Each folding arm of a spraying drone is locked open by a hook, and a hand-turned shaft draws that hook tight; 8,000 shafts are needed a year. Measured from the shaft's axis and the hook's mid-plane, the 10 mm thick hook runs in a 10.6 mm slot, the cheeks end 12 mm either side, and their bores are 12 mm above and 9 mm below; the handle's 2 mm plates start 12.3 mm out, with two-flat holes of 16.2 mm by 12.2 across flats above and 9.2 by 7.2 below, flats along the pull when shut. In 174° of turn the shaft must draw the hook about 2.7 mm, stop 8° past dead centre and hold 2.5 kN in spray and grit, and it is inserted from above, or from below on the two arms whose lock lies upside down, once hook and handle are in place.

The stroke sets the eccentric: a throw of 1.4 mm gives 1.4 x (cos 8° + cos 14°) = 2.7 mm. Shut, the pull acts 0.19 mm past centre and holds the handle closed with about 0.5 N m.

The eccentric is 9 mm across, so it reaches 1.4 + 4.5 = 5.9 mm from the axis and still passes the 12 mm bore. The journals are 11.96 and 8.96 mm, stepped so that the thin end goes in past the hook. Spread over the slot, the pull bends the eccentric with 2,500 x 10.6 / 8 = 3.3 N m, or 46 MPa, so wear matters more than strength.

I therefore turn it from 420 stainless, mill the eccentric and flats, harden it to 45 HRC and grind the running faces. A 16 mm head with 12 mm flats keys the upper plate, and a single flat, 3.5 mm from the axis, keys the lower one. Below it a 6 mm groove takes an E-clip.

With two flats on the lower key as well, the shaft would also fit half a turn wrong. The handle would then shut with the hook 2 x 1.4 x cos 8° = 2.8 mm slack, and the arm wouldn't be clamped. The lower key therefore has only the flat on the side where the eccentric lies past centre when shut. The shaft doesn't enter a two-flat lower hole, so I ask the handle's designer to leave the opposite flat off that hole: 9.2 mm round, with one flat 3.6 mm from the axis. Turned wrong, the shaft's round side, 4.48 mm from the axis, can't pass that flat. The shaft then stops 14.5 - 12.3 = 2.2 mm short, with its groove inside the plate, and the E-clip can't go on.

The model, in build123d:

```python
"""Latch pin. The eccentric shaft, as it lies when the clamp is shut; its thinner journal goes in past the hook."""

import math
from build123d import *

PIN_PLAY = 0.04
LATCH_SLOT = 10.6
LATCH_HALF = 12
CAM_JOURNAL = 12
CAM_D = 9
CAM_THROW = 1.4
CAM_PAST = 8
CAM_HEAD = (16, 12)
CAM_TAIL = (9, 7)
CLIP_GROOVE = 6
CLIP_SLOT = 0.8
HANDLE_T = 2
HANDLE_GAP = 12.3
Z = Vector(0, 0, 1)


def tan(degrees):
    return math.tan(math.radians(degrees))


def polar(r, degrees):
    return r * math.cos(math.radians(degrees)), r * math.sin(math.radians(degrees))


def outline(corners, plane=Plane.XY):
    """A sketch through corners (x, y) or (x, y, radius)."""
    with BuildSketch(plane) as sketch:
        Polygon(*[c[:2] for c in corners], align=None)
        for radius in sorted({c[2] for c in corners if len(c) > 2 and c[2] > 0}):
            fillet([v for v in sketch.vertices() if any(c[2:] == (radius,) and math.dist(c[:2], (v.X, v.Y)) < 0.001 for c in corners)], radius)
    return sketch.sketch


def oblong(w, h, r=0, x=0, y=0):
    return [(x + i * w / 2, y + j * h / 2, r) for i, j in ((-1, -1), (1, -1), (1, 1), (-1, 1))]


def inset(corners, wall):
    """The same outline, one wall further in."""
    flat = [Vector(*c[:2]) for c in corners]
    turn = math.copysign(1, sum(a.cross(b).Z for a, b in zip(flat, flat[1:] + flat[:1])))
    moved = []
    for k, (here, corner) in enumerate(zip(flat, corners)):
        a, b = (here - flat[k - 1]).normalized(), (flat[(k + 1) % len(flat)] - here).normalized()
        there = here + Z.cross(a + b) * (turn * wall / (1 + a.dot(b)))
        radius = corner[2] if len(corner) > 2 else 0
        moved.append((there.X, there.Y, radius and max(radius - wall * turn * math.copysign(1, a.cross(b).Z), 0.5)))
    return moved


def lofted(rows):
    """A solid ruled through rows of (z, corners)."""
    with BuildPart() as body:
        loft([outline(corners, Plane.XY.offset(z)).face() for z, corners in rows], ruled=True)
    return body.part


def slab(corners, z0, z1, draft=0):
    """An outline at z0, drawn up or down to z1; it narrows by the draft on its way."""
    if draft:
        return lofted([(z0, corners), (z1, inset(corners, abs(z1 - z0) * tan(draft)))])
    with BuildPart() as body:
        extrude(outline(corners, Plane.XY.offset(z0)), z1 - z0, Z)
    return body.part


def spun(profile):
    """A profile of (r, z) revolved about z."""
    with BuildPart() as body:
        revolve(outline(profile, Plane.XZ), Axis.Z)
    return body.part


def peg(d, z0, z1, draft=0):
    """A round boss or hole, d across at z0; it narrows by the draft toward z1, or widens if that is negative."""
    return spun([(0, z0), (d / 2, z0), (d / 2 - abs(z1 - z0) * tan(draft), z1), (0, z1)])


def cut(*shapes):
    """Takes the shapes out of the part that is being built."""
    add(list(shapes), mode=Mode.SUBTRACT)


ECCENTRIC = polar(CAM_THROW, -CAM_PAST)
CAM_SHOULDER, CAM_END, CAM_STUB = LATCH_HALF + 0.1, HANDLE_GAP + HANDLE_T + 0.2, 2.5

(r, tail), stub, groove, cheek = ((d - PIN_PLAY) / 2 for d in (CAM_JOURNAL, CAM_TAIL[0])), CAM_TAIL[1] / 2, -CAM_END - CLIP_SLOT, LATCH_SLOT / 2
with BuildPart() as shaft:
    add([peg(CAM_HEAD[0], CAM_SHOULDER, CAM_END), peg(2 * r, cheek, CAM_SHOULDER), Pos(*ECCENTRIC) * peg(CAM_D, -cheek, cheek)])
    add(spun([(0, -cheek), (tail, -cheek), (tail, -CAM_END), (CLIP_GROOVE / 2, -CAM_END), (CLIP_GROOVE / 2, groove),
              (stub, groove), (stub, 0.5 - CAM_END - CAM_STUB), (stub - 0.5, -CAM_END - CAM_STUB), (0, -CAM_END - CAM_STUB)]))
    for end, (d, flats), sides in ((1, CAM_HEAD, (-1, 1)), (-1, CAM_TAIL, (-1,))):  # a single flat below, so that the shaft fits the handle only one way
        cut(*[slab(oblong(d, 4, 0, 0, s * (flats / 2 + 2)), end * CAM_SHOULDER, end * CAM_END) for s in sides])

result = shaft.part
```
